One tooth of a servo motor's stator needs its winding. Four such coils in series make a phase, and the drive's voltage calls for sixteen turns in each.

- Tooth: 11 mm wide, 180 mm long, with 0.3 mm insulation on each side. Rounded insulating saddles begin 2.5 mm beyond both ends.
- Slot, measured from the shaft axis along the slot's middle: a wedge ends at 39.6 mm and the lined floor is at 54.4 mm. The slot's middle lies 15° from the tooth's. The neighbouring coil uses the other half.
- Current: 14 A continuous, 44 A peak, at up to 130 °C. The twelve coils together may lose about 210 W.
- A circuit board lies 16 mm beyond the stack's rear end and is 2 mm thick. Both coil ends must pass through it for soldering, near its inner edge.
- Quantity: 36,000 a year.

Heat decides the wire. Enamelled copper of 1.6 mm carries 14 A at 7 A/mm². The coil uses about 6.7 m, or 0.082 ohm hot, so it loses 16 W and twelve lose about 195 W.

The wire is laid round the tooth in two layers at 1.68 mm pitch. Nine turns run outward against the liner and seven come back over them. The innermost and outermost places stay single; at the outermost, a second wire would strike the slot floor. Winding out and back also brings both ends to the inner edge, one on each side of the tooth, where the board needs them.

The heads are half circles over the saddles. At the rear the second layer's heads are lifted by 1.5 mm to cross the first; they still end about 3 mm short of the board. The two ends run on to 19.5 mm beyond the stack, which leaves 1.5 mm proud of the board for solder.

The part in build123d (millimetres):

```python
"""Coil. The z axis is the shaft's, with z = 0 at the stack's front end and the rear end at z = 180; STACK_X and LINK_X are measured from the motor's flange face."""

from math import hypot
from build123d import *

STACK_X = 50
STACK_L = 180
TOOTH_W = 11
LINER_T = 0.3
LINER_OVER = 2.5
WIRE_D = 1.66
WIRE_PITCH, LAYER_TURNS, FIRST_TURN, CROSSOVER = 1.68, 9, 40.2, 1.5
LAYER_1 = TOOTH_W / 2 + LINER_T + WIRE_D / 2
LAYER_2 = LAYER_1 + WIRE_PITCH
LINK_X = 246
LINK_T = 2
LEAD_PROUD = 1.5
LEAD_END = LINK_X + LINK_T + LEAD_PROUD - STACK_X


def coil_sides():
    """The straight runs of a coil round the tooth on +x, as (x, y, z at the start, z at the end): one layer outward, the next back."""
    places = [FIRST_TURN + k * WIRE_PITCH for k in range(LAYER_TURNS)]
    turns = [(x, LAYER_1) for x in places] + [(x, LAYER_2) for x in places[-2:0:-1]]
    front, rear = -LINER_OVER, STACK_L + LINER_OVER
    heads = [LEAD_END] + [rear] * (LAYER_TURNS - 1) + [rear + CROSSOVER] * (LAYER_TURNS - 2) + [LEAD_END]
    return [run for k, (x, y) in enumerate(turns) for run in ((x, y, heads[k], front), (x, -y, front, heads[k + 1]))]


sides = coil_sides()
with BuildPart() as coil:
    with BuildLine() as path:
        for x, y, z0, z1 in sides:
            Line((x, y, z0), (x, y, z1))
        for (x, y, z0, z1), (u, v, *_) in zip(sides, sides[1:]):
            bulge = hypot(u - x, v - y) / 2 * (1 if z1 > z0 else -1)
            ThreePointArc((x, y, z1), ((x + u) / 2, (y + v) / 2, z1 + bulge), (u, v, z1))
    with BuildSketch(Plane(origin=sides[0][:3])):
        Circle(WIRE_D / 2)
    sweep(path=path.wire())

result = coil.part
```
